In a push-in socket for 6 mm tube, a rubber seal lies close below a ring of steel teeth, and a piece is needed to keep them apart. Distances run outward along the tube: the seal's room, 7.8 mm wide, opens to 8.2 mm at a step at 8.5 mm, where a 9.0 mm bore begins; the steel ring, 8.9 mm across with an opening of 8.36 mm, lies at 10.5 mm. Its twelve teeth slope down and inward to tips 2.75 mm from the axis, 1.6 mm below the ring; they open by twisting the ring, must clear the tube, and are overstrained if they open much past 3.1 mm. At proof pressure the seal pushes outward with 29 N; make 100,000 a year.

Three duties meet in a 2 mm tall ring: back the seal, let the steel ring rock, and stop the teeth. Acetal slides easily under the teeth, and a simple two-part mould forms it.

The flat lower face rests on the socket's step. Its 6.5 mm bore leaves only 0.25 mm round the tube, a gap the seal must bridge under pressure. The outside is 8.9 mm, loose enough to drop into the 9 mm bore and still stay central.

From the bore the inside opens as a cone to 7.85 mm at the top, which makes room for the sloping teeth. When they are pushed open they come to lie on this cone, which limits their strain. The cone's top edge is rounded to 0.5 mm, so the steel ring rolls on a smooth crest as it twists. A 0.15 mm chamfer on the lower outer edge eases the ring in.

CAD program (CadQuery, mm):

```python
"""Back ring. Its flat face backs the tube seal. The chuck rocks on its crest, and its cone stops the teeth once they are clear of the tube."""

import cadquery as cq

FINE_EDGE = 0.15  # chamfer on narrow lands and small pieces
GUIDE_SEAT_D = 9
BACK_Z = 8.5
CHUCK_Z = 10.5
BACK_D, BACK_CONE_D, BACK_BORE, BACK_R = GUIDE_SEAT_D - 0.1, 7.85, 6.5, 0.5


ring = (
    cq.Workplane("XZ")
    .polyline([(BACK_BORE / 2, BACK_Z), (BACK_D / 2, BACK_Z), (BACK_D / 2, CHUCK_Z), (BACK_CONE_D / 2, CHUCK_Z)])
    .close()
    .revolve(360, (0, 0, 0), (0, 1, 0))
)
ring = ring.faces(">Z").edges(cq.selectors.RadiusNthSelector(0)).fillet(BACK_R)
ring = ring.faces("<Z").edges(cq.selectors.RadiusNthSelector(-1)).chamfer(FINE_EDGE)

result = ring
```
